- 600 a year, for a lifting table that four vertical rods guide. Each block holds one rod's two bushes on the side of the frame.
- Datum: heights from the floor, distances outward from the frame rail's side face. The rail reaches from 157 to 197 mm high.
- Rod: 19.94 mm diameter, axis 17.5 mm out, stroke 40 mm. At the top of the stroke its full diameter ends at 115 mm.
- Bushes: for a 23 mm bore, 16.5 mm long including a flange 30 mm across and 1.5 mm thick. The deck's underside is at 197 mm.
- A flat bar, 10 × 20 mm, is carried on the outer side, 35 mm out, from 160 mm downward. A knock can press 300 N on it at 72 mm.
- Braking puts 250 N sideways on the rod's upper end, at 238 mm when raised.
- All four bores must be parallel.

Bush spacing decides this piece. With flanges outward, the upper one may reach the level of the deck's underside and the lower must stay above 115 mm. A block from 117 to 195.5 mm, 78.5 long, does both: the lower flange ends at 115.5, so the rod never leaves its bush.

The bushes' middles are then 65 mm apart. At full lift the upper one carries 250 × (238 − 124) / 65 = 440 N, or 1.3 MPa on 20 × 16.5 mm.

I saw it from 35 mm square S235 bar. The flat sides suit welding to the rail and to the outer bar, and the rod's axis falls in the middle. The 23 mm bore leaves 6 mm of wall, and a 0.5 mm lead-in at each end starts the bushes.

Welding would pull finished bores out of line, so they are drilled and reamed afterwards, all four in one setting.

The model, in CadQuery:

```python
"""Guide block. The origin lies on the bore's axis at the block's lower end: 117 above the floor and 17.5 out from the rail's side face."""

import cadquery as cq

LEAD_IN = 0.5  # chamfer at both ends of the bore
FRAME_TOP = 197
BUSH_D = 23
BUSH_FLANGE_T = 1.5
BLOCK_W, BLOCK_Z = 35, (117, FRAME_TOP - BUSH_FLANGE_T)  # guide blocks

BLOCK_L = BLOCK_Z[1] - BLOCK_Z[0]

result = (
    cq.Workplane("XY")
    .box(BLOCK_W, BLOCK_W, BLOCK_L, centered=(True, True, False))
    .faces(">Z")
    .workplane()
    .hole(BUSH_D)
    .edges("%CIRCLE")
    .chamfer(LEAD_IN)
)
```
